All lines of a robot arm enter through the back of its base. This part closes the base's connector box and carries the connectors.

Datum: the opening's centre, seen from behind, x to the right, y up.

- Opening 422 × 163 mm. M6 threads at x = ±75 and ±223 with y = ±91, and at (±223, 0).
- Power and encoder connectors at (78, 0) and (150, 0): cut-out 35 × 86, four M4 screws on 32 × 103.
- Signal socket at (5, 45): Ø30, four M4 on 31 × 31.
- Two M20 air fittings at (5, -12) and (5, -52).
- M6 earth bolt at (-45, -60).
- Inside, a circuit board on four Ø4.2 press-in standoffs, 100 × 70 apart, centred at (-135, 0).
- Plugs are pushed and pulled by hand. IP54, with a 1 mm gasket. 150 a year.

The work here is a pattern of openings in a flat sheet, so it is laser-cut, with the small holes drilled and tapped afterwards. A connector that changes size later needs only a new cutting file. Stainless steel 304 needs no paint, which keeps the earth bolt's contact bare.

The plate is 464 × 199 mm. That covers the opening with a rim of 18 mm or more for gasket and screws. At 4 mm thick it gives the M4 screws nearly six turns of thread, so the connectors need no nuts inside. It also stays stiff when plugs are pushed home.

The air fittings pass through Ø20.5 holes and the earth bolt through Ø6.6. The standoff holes are reamed to Ø4.2 for the press fit. The board sits on the left, away from the power connector, and comes out with the plate.

The part in build123d (millimetres):

```python
"""Connector plate."""

import math
from collections import namedtuple
from build123d import *

FOOT_UNDER = 6
BOX_HALF = 235
BOX_TOP = 209
PLATE_THICK = 4
DOWN = (Align.CENTER, Align.CENTER, Align.MAX)


def along_z(z, x=0, y=0, way=1):
    return Plane((x, y, z), x_dir=(1, 0, 0), z_dir=(0, 0, way))


def corners(points, closed=True):
    """Each corner as one point; with a third number, rounded to that radius (three points) or, if negative, chamfered (two)."""
    out = []
    for k, point in enumerate(points):
        here, size = Vector(*point[:2]), point[2] if len(point) > 2 else 0
        if not size or not closed and k in (0, len(points) - 1):
            out.append([here])
            continue
        back, on = ((Vector(*points[i % len(points)][:2]) - here).normalized() for i in (k - 1, k + 1))
        half = math.radians(back.get_angle(on)) / 2
        leg = size / math.tan(half) if size > 0 else -size
        crown = [here + (back + on).normalized() * (size / math.sin(half) - size)] if size > 0 else []
        out.append([here + back * leg, *crown, here + on * leg])
    return out


def outline(points, plane=Plane.XY):
    """A face inside straight lines between corners."""
    turns, edges = corners(points), []
    for turn, after in zip(turns, turns[1:] + turns[:1]):
        if len(turn) > 1:
            edges.append(Edge.make_three_point_arc(*turn) if len(turn) == 3 else Edge.make_line(*turn))
        if (after[0] - turn[-1]).length > 1e-6:
            edges.append(Edge.make_line(turn[-1], after[0]))
    return plane * Face(Wire(edges))


def rounded_box(x0, x1, y0, y1, radius, plane=Plane.XY):
    return outline([(x0, y0, radius), (x1, y0, radius), (x1, y1, radius), (x0, y1, radius)], plane)


def pushed(face, way, mode=Mode.ADD, taper=0):
    """Feature: a face extruded by a vector, narrowing by the taper."""
    way = Vector(way)
    if taper:
        end = face.outer_wire().offset_2d(-way.length * math.tan(math.radians(taper)), kind=Kind.INTERSECTION)
        loft([face, Pos(way) * Face(end)], ruled=True, mode=mode)
    else:
        extrude(face, way.length, way.normalized(), mode=mode)


Holes = namedtuple("Holes", "kind size depth places")  # kind: tap, drill, ream or sink (flat counterbore); a place's z points out of the face
CLEAR = {3: 3.4, 4: 4.5, 5: 5.5, 6: 6.6, 8: 9, 10: 11, 12: 13.5, 16: 17.5, 24: 25}


def spots(plane, points):
    return [plane.location * Pos(*point) for point in points]


def drilled(patterns):
    """Feature: patterns of holes."""
    for holes in patterns.values():
        with Locations(*holes.places):
            Cylinder(holes.size / 2, holes.depth, align=DOWN, mode=Mode.SUBTRACT)


PLATE_SIZE = (2 * BOX_HALF - 6, BOX_TOP - FOOT_UNDER - 4)
PLATE_SCREWS = [(x, y) for x in (-223, -75, 75, 223) for y in (-91, 91)] + [(-223, 0), (223, 0)]
QUARTERS = [(1, 1), (-1, 1), (-1, -1), (1, -1)]


def through(kind, size, thick, points):
    return Holes(kind, size, thick, spots(along_z(thick), points))


def rectangle(width, height, radius, x=0, y=0):
    return rounded_box(x - width / 2, x + width / 2, y - height / 2, y + height / 2, radius)


def four(width, height, x=0, y=0):
    return [(x + i * width / 2, y + j * height / 2) for i, j in QUARTERS]


POWER_INLET, ENCODER_SOCKET, MAIN_CUTOUT, MAIN_SCREWS = (78, 0), (150, 0), (35, 86), (32, 103)  # heavy-duty connectors of size 16 B
MAIN_SOCKETS = [POWER_INLET, ENCODER_SOCKET]
USER_SOCKET, USER_CUTOUT, USER_SCREWS = (5, 45), 30, (31, 31)
AIR_PORTS, AIR_CUTOUT, EARTH = [(5, -12), (5, -52)], 20.5, (-45, -60)
BOARD_AT = (-135, 0)
BOARD_SCREWS = (100, 70)
PLATE_HOLES = {
    "screws": through("drill", CLEAR[6], PLATE_THICK, PLATE_SCREWS),
    "sockets": through("tap", 4, PLATE_THICK, [p for at in MAIN_SOCKETS for p in four(*MAIN_SCREWS, *at)] + four(*USER_SCREWS, *USER_SOCKET)),
    "user": through("drill", USER_CUTOUT, PLATE_THICK, [USER_SOCKET]),
    "air": through("drill", AIR_CUTOUT, PLATE_THICK, AIR_PORTS),
    "earth": through("drill", CLEAR[6], PLATE_THICK, [EARTH]),
    "standoffs": through("ream", 4.2, PLATE_THICK, four(*BOARD_SCREWS, *BOARD_AT)),
}
face = rectangle(*PLATE_SIZE, 5)
thick = PLATE_THICK
holes = PLATE_HOLES
windows = [rectangle(*MAIN_CUTOUT, 2, *at) for at in MAIN_SOCKETS]

with BuildPart() as piece:
    pushed(face, (0, 0, thick))
    for window in windows:
        pushed(window, (0, 0, thick), Mode.SUBTRACT)
    drilled(holes)

result = piece.part
```
